This is the hub of a sprung arm that carries a mobile robot's drive wheel. It turns a few degrees on a fixed 16 mm pin, in two flanged bronze bushes of 22 mm outside diameter and 25 mm length, whose 28 mm flanges leave 91.8 mm between them. Measured from the inboard end, four steel plates stand on its outside: a stop lever at 1 to 6 mm, two spring levers at 29.3 to 34.3 and 55.3 to 60.3, and the wheel's plate at 79.8 to 91.8. Up to 80 N m pass from the spring levers to the wheel's plate. We need 400 a year.

Four steel plates have to become one arm with this hub, so it is S235 and they are welded to it. It is turned from thick-walled tube, which saves boring out a solid bar.

The bushes set the finished bore at 22 mm and the space between their flanges sets the length at 91.8. I choose 30 mm outside. The 4 mm wall that is left after boring carries 80 N m with about 21 MPa of shear, and 30 mm still backs the 28 mm flanges fully.

The outside is plain from end to end, so the plates slide on and a jig sets their places.

Welding four plates pulls the bore out of round and out of line, and a reamer alone would follow it. It is bored in line and then reamed to 22 mm for the bushes afterwards. A tube with that finished bore already would leave nothing to cut, so I make it with a bore of 21 mm for welding, 0.5 mm a side less. Small chamfers at both ends of the bore lead the bushes in. They are cut after the boring, which would take 0.5 mm chamfers off a 21 mm bore. So the tube goes to welding without them.

The part in CadQuery (millimetres):

```python
"""Pivot tube."""

import cadquery as cq

PLATE_T = 6
INNER_RAIL_Y = 238
GEARBOX_Y = 327
ARM_T = 12
BUSH_D = 22
BORE_STOCK = 0.5  # a side, bored in line and reamed away once the plates are welded on
TUBE_D = 30
BUSH_FLANGE = 2
SHIM = 1  # nominal; 0 to 2 of shims beside the hub suit the chassis plates at assembly, and the tube keeps its length
TUBE_Y = (INNER_RAIL_Y + PLATE_T + SHIM + 0.2 + BUSH_FLANGE, GEARBOX_Y + ARM_T)


def pivot_tube():
    """As it goes to welding; the bore's 0.5 chamfers are cut after the boring."""
    length, r = TUBE_Y[1] - TUBE_Y[0], BUSH_D / 2 - BORE_STOCK
    return (
        cq.Workplane("XY")
        .circle(TUBE_D / 2)
        .extrude(length)
        .edges("%CIRCLE")
        .chamfer(0.5)
        .faces(">Z")
        .workplane()
        .hole(2 * r)
    )


tube = pivot_tube()

result = tube
```
